This wall closes one corner of a machine's body and joins its neighbours; it carries only covers and their vibration. Its outer face is upright. Sizes run from the face's middle, with x to the right as seen from outside, and from the floor. A base plate at height 86 has M10 threads 37 mm behind the face, at x = 0 and ±110. At x = ±170 the body turns back by 30°, where side panels bolt on with M8 at heights 142, 203, 264, 325 and 386, alternately 40 and 25 mm from the corner. A lid's front needs M8 at (0, 377), (±156, 387), (±156, 342) and M5 at (±36, 360). Its windows, 84 × 34 at (±96, 371), should be partly open behind. Two motors pass through, at x = ±54 to ±154 and heights 161 to 296, and a lamp lead in a 16 mm grommet at (35, 160). The lid lies at height 406. 180 a year, indoors.

All the joints lie on three upright faces and one flat foot, which one folded sheet can give. I use 5 mm S235, laser cut, so no welding is needed.

The wings fold back by 30° at x = ±170 and meet the panels flat. A 56 mm flange folds inward at the bottom for the three M10 screws. The M8 points get countersunk rivet nuts, because 5 mm is too thin for a good M8 thread and nobody can hold a nut behind the closed body. The M5 holes are tapped directly.

Between heights 140 and 315 the face narrows to a windowed post 98 mm wide, which leaves 5 mm beside each motor. The wings continue past these openings and tie the upper band to the lower.

Behind the lid's windows the top edge drops to 378 and folds 30 mm inward. That opens the upper 10 mm of each window and keeps the cut edge stiff.

The model, in CadQuery:

```python
"""Corner wall. Its outer face lies on z = 0, with z inward and y the height above the floor.
x runs to the left as seen from outside, against the brief's: the lamp lead's hole is at x = -35 here.
PANEL_R, WALL_Y and the second figures of WALL_SCREWS are measured from the middle of the machine."""

import math
import cadquery as cq

HANDS = (1, -1)  # right and left
SKEW = 30  # between a corner's front and the strip beside it, and between that and the side
CLEAR = {4: 4.5, 5: 5.5, 6: 6.6, 8: 9, 10: 11, 12: 13.5, 24: 26}  # clearance holes
SOLE_Z = 59
SOLE_T = 15
FLOOR_T = 12
FLOOR_Z = SOLE_Z + SOLE_T + FLOOR_T
PANEL_T = 5
PANEL_R = 410
PANEL_HALF = 270
LID_T = 4
LID_Z = 410
PANEL_TOP = LID_Z - LID_T
RIVET_NUT_D = 11
RIVET_NUT_HEAD = 14
STRIP_SCREWS = tuple((30 if i % 2 else 15, 142 + 61 * i) for i in range(5))  # from the side panel's own fold, which lies 55 mm from this wall's corner; height
WALL_Y, WALL_WING, WALL_OPENING, WALL_FLANGE, WALL_FLANGE_HALF = -462, 52, (140, 315), 56, 150
WALL_SCREWS, WALL_POST, WALL_WINDOW = ((0, -425), (110, -425), (-110, -425)), 98, (68, 120)
WALL_LIP_TOP, WALL_LIP = 378, 30  # behind each window of the face, the wall's edge is folded inward
WALL_CABLE_X = 35
WALL_CABLE_Z = 160
GROMMET_D = 16
FACE_WINDOW, FACE_WINDOW_AT = (84, 34), (96, 371)
FACE_SCREWS, FACE_STUDS, TAB_SCREW_Z = ((156, 387), (156, 342)), (36, 360), 377


def sin(degrees):
    return math.sin(math.radians(degrees))


def cos(degrees):
    return math.cos(math.radians(degrees))


def tan(degrees):
    return math.tan(math.radians(degrees))


def turned(point, degrees):
    x, y = point
    return (x * cos(degrees) - y * sin(degrees), x * sin(degrees) + y * cos(degrees))


def both(points):
    """Each point and its mirror image."""
    return [(m * x, y) for x, y in points for m in HANDS]


def on_side(along, out):
    """A point of the near corner that lies so far along and out on the side next to it."""
    return turned((along, out), -120)


def setback(angle, t):
    """From the outer corner of a fold to the end of the flat; the inner radius is one thickness."""
    return 2 * t * tan(angle / 2)


PANEL_FOLD = on_side(PANEL_HALF, PANEL_R)
WALL_HALF = PANEL_FOLD[0] - (PANEL_T + (PANEL_FOLD[1] - WALL_Y) * cos(SKEW)) / sin(SKEW)
FOLD_TO_FOLD = (PANEL_FOLD[0] - WALL_HALF) * cos(SKEW) + (PANEL_FOLD[1] - WALL_Y) * sin(SKEW)  # along the strip

FACE_HOLES = {8: [(0, TAB_SCREW_Z), *both(FACE_SCREWS)], 5: both([FACE_STUDS])}

t, half = PANEL_T, WALL_HALF - setback(SKEW, PANEL_T)
low, high = FLOOR_Z + 2 * t, PANEL_TOP - t
bands = ((low, WALL_OPENING[0]), (WALL_OPENING[1], high))  # the motors pass between them
lip, lips = WALL_LIP_TOP - 2 * t, [m * FACE_WINDOW_AT[0] for m in HANDS]

# The flat: two bands joined by a post
wall = (
    cq.Workplane("XY")
    .moveTo(0, (low + high) / 2)
    .rect(WALL_POST, high - low)
    .extrude(t)
)
for a, b in bands:
    wall = wall.union(cq.Workplane("XY").moveTo(0, (a + b) / 2).rect(2 * half, b - a).extrude(t))
wall = (
    wall.edges("|Z")
    .edges(cq.selectors.BoxSelector((-WALL_POST, low + 1, 0), (WALL_POST, high - 1, t)))
    .fillet(10)
)

window = (
    cq.Workplane("XY")
    .moveTo(0, WALL_OPENING[1] - WALL_WINDOW[1] / 2)
    .rect(*WALL_WINDOW)
    .extrude(t)
    .edges("|Z")
    .fillet(8)
)

# notches, with a relief beside each end of the fold
notches = (
    cq.Workplane("XY")
    .pushPoints([(x, (lip + high) / 2) for x in lips])
    .rect(FACE_WINDOW[0] + 2 * t, high - lip)
    .extrude(t)
)
reliefs = (
    cq.Workplane("XY")
    .pushPoints([(x + m * (FACE_WINDOW[0] + t) / 2, lip) for x in lips for m in HANDS])
    .rect(t, 2 * t)
    .extrude(t)
    .edges("|Z")
    .fillet(2)
)
wall = wall.cut(window).cut(notches).cut(reliefs)

wall = (
    wall.copyWorkplane(cq.Workplane("XY"))
    .pushPoints([(-WALL_CABLE_X, WALL_CABLE_Z)])  # for the lamp's lead
    .circle(GROMMET_D / 2)
    .cutBlind(t)
    .pushPoints(FACE_HOLES[5])
    .circle(5 / 2)
    .cutBlind(t)
)

# Countersunk holes for rivet nuts, from the underside
wall = (
    wall.copyWorkplane(cq.Workplane("YX"))
    .pushPoints([(y, x) for x, y in FACE_HOLES[8]])
    .cskHole(RIVET_NUT_D, RIVET_NUT_HEAD, 90)
)

# Lips behind the windows of the face
lip_folds = (
    cq.Workplane("XZ", origin=(0, lip, 0))
    .pushPoints([(x, t / 2) for x in lips])
    .rect(FACE_WINDOW[0], t)
    .revolve(90, (0, 2 * t), (1, 2 * t))
)
lip_flanges = (
    cq.Workplane("XZ", origin=(0, WALL_LIP_TOP, 0))
    .pushPoints([(x, (2 * t + WALL_LIP) / 2) for x in lips])
    .rect(FACE_WINDOW[0], WALL_LIP - 2 * t)
    .extrude(t)
    .edges("|Y and >Z")
    .fillet(4)
)

# Wing, drawn from outside: local x is the height, local y runs away from the fold
end, notch = WALL_WING - setback(SKEW, t), 6
wing_plane = cq.Plane(
    origin=(half + 2 * t * sin(SKEW), 0, 2 * t * (1 - cos(SKEW))),
    xDir=(0, 1, 0),
    normal=(sin(SKEW), 0, -cos(SKEW)),
)
wing_outline = (
    cq.Sketch()
    .polygon([
        (low, 0), (WALL_OPENING[0], 0), (WALL_OPENING[0], notch), (WALL_OPENING[1], notch),
        (WALL_OPENING[1], 0), (high, 0), (high, end), (low, end), (low, 0),
    ])
    .vertices(">>Y[1]")
    .fillet(3)
    .reset()
    .vertices(">Y")
    .fillet(4)
    .reset()
)
wing = (
    cq.Workplane(wing_plane)
    .placeSketch(wing_outline)
    .extrude(-t)
    .pushPoints([(z, FOLD_TO_FOLD - s - setback(SKEW, t)) for s, z in STRIP_SCREWS])
    .cskHole(RIVET_NUT_D, RIVET_NUT_HEAD, 90)
)
for a, b in bands:
    wing = wing.union(
        cq.Workplane("YZ", origin=(half, 0, 0))
        .moveTo((a + b) / 2, t / 2)
        .rect(b - a, t)
        .revolve(SKEW, (0, 2 * t), (-1, 2 * t))
    )

# Flange on the floor
floor_fold = (
    cq.Workplane("XZ", origin=(0, low, 0))
    .moveTo(0, t / 2)
    .rect(2 * WALL_FLANGE_HALF, t)
    .revolve(90, (0, 2 * t), (-1, 2 * t))
)
floor_flange = (
    cq.Workplane("XZ", origin=(0, FLOOR_Z + t, 0))
    .moveTo(0, (2 * t + WALL_FLANGE) / 2)
    .rect(2 * WALL_FLANGE_HALF, WALL_FLANGE - 2 * t)
    .extrude(t)
    .edges("|Y and >Z")
    .fillet(6)
    .pushPoints([(x, y - WALL_Y) for x, y in WALL_SCREWS])
    .circle(CLEAR[10] / 2)
    .cutBlind(t)
)

result = (
    wall.union(lip_folds)
    .union(lip_flanges)
    .union(wing)
    .union(wing.mirror("YZ"))
    .union(floor_fold)
    .union(floor_flange)
)
```
